The front wheel of each mower track turns on a fixed 30 mm axle with two sealed ball bearings. Your part fills the space on the axle between a bearing and the frame wall, so that the M20 bolt in the axle's end can clamp the bearing's inner ring.

Distances are from the track's middle plane. The inner ring's outer face is at 37 mm, and its rim is 40 mm across, with the turning seal just outside that. The wall's inner face is at 61 mm, and so is the axle's end. The axle's shoulder behind the inner ring is at 21 mm.

A tension fork also pushes the axle forward through your part. Its 5 mm thick leg bears between 41 and 46 mm, with up to 2.3 kN if the track stalls in reverse. The fork's slot will be cut to suit you. The place is muddy and wet. A year's build takes 1,200.

This is a plain sleeve, turned and parted off from S235 in one chucking and zinc plated against the wet.

Its length is set by the gap, 61 − 37 = 24 mm, plus 0.2 mm. The bare 24 mm wouldn't surely clamp the ring: the axle ends at 61 mm too, and the 16 mm wide bearing may be up to 0.12 mm narrower, so the wall could land on the axle's end and leave the ring 0.12 mm loose. At 24.2 mm, +0.1/0, the sleeve stands at least 0.2 − 0.12 = 0.08 mm proud of the axle. The frame's walls spring out that far. The axle's designer is asked to hold its 61 − 21 = 40 mm from shoulder to end to 0/−0.1 mm, as an axle 0.1 mm too long would use up the 0.08 mm. The bore is 30.2 mm, which slides over the axle but keeps the sleeve central.

The outside diameter is the real choice. It must press on the inner ring and never touch the seal, so it stays below the 40 mm rim, at 38 mm. That leaves a wall of 3.9 mm and a clamping face of 359 mm² inside the chamfer. The fork's leg presses on it with 2,300/(38 × 5) = 12 MPa, which mild steel takes without hardening, and the axle supports the sleeve from inside. The outer edges have 0.5 mm chamfers.

The part in CadQuery (millimetres):

```python
"""Idler spacer. z = 0 is its face on the inner ring, 37 mm from the track's middle plane; z runs outward to the wall."""

import cadquery as cq

FRAME_HALF = 65
FRAME_T = 4
FRAME_IN = FRAME_HALF - FRAME_T
IDLER_SEAT = 21
IDLER_SLEEVE_D = 38
IDLER_PROUD = 0.2  # beyond the axle's end, as the bearing may be 0.12 narrow
B6206 = (30, 62, 16, 40)
bore = B6206[0] + 0.2
d = IDLER_SLEEVE_D
length = FRAME_IN - IDLER_SEAT - B6206[2] + IDLER_PROUD  # +0.1/0

ring = (
    cq.Workplane("XY")
    .circle(d / 2)
    .extrude(length)
    .edges("%CIRCLE")
    .chamfer(0.5)
    .faces(">Z")
    .workplane()
    .hole(bore)
)

result = ring
```
